This ring shuts a self-closing drinking tap: a stem draws it onto a rounded metal lip, 0.8 mm wide with its crest on a 4.6 mm circle, and spring and water together press with 17.8 N. It fits over a 3.6 mm spigot on the stem, where it must also seal, and lies in a metal holder that is bored to suit it and works in a 13 mm chamber. The stem can turn while shut, the water is drinking water at up to 40 °C, and 3,000 are needed a year.

The washer must give enough to seal on the lip but not be cut by it. The mean pressure is 17.8 N / (π x 4.6 x 0.8 mm²) = 1.5 MPa. EPDM of 80 Shore A, in a drinking-water grade, takes that with a bite of about 0.2 mm, and the hard grade also stands the rubbing when the stem turns.

An even 2 mm sheet gives a flat sealing face, and a steel-rule die cuts the ring from it without a mould. The 3.2 mm bore is stretched 12% over the spigot, which seals it there without glue. The outside is 9.5 mm, about 2 mm beyond the lip all round. That leaves an edge for the holder to grip and 1.75 mm a side in the chamber for the holder's wall and the passing water.

CAD program (FreeCAD, mm):

```python
"""Seat washer."""

import FreeCAD as App
import Part
from FreeCAD import Vector

SEAT_WASHER_D, SEAT_WASHER_BORE, SEAT_WASHER_T = 9.5, 3.2, 2  # stretched 12% over the spigot, which seals its bore
bore = SEAT_WASHER_BORE
outside = SEAT_WASHER_D
height = SEAT_WASHER_T

result = Part.makeCylinder(outside / 2, height).cut(Part.makeCylinder(bore / 2, height))
Part.show(result)
```
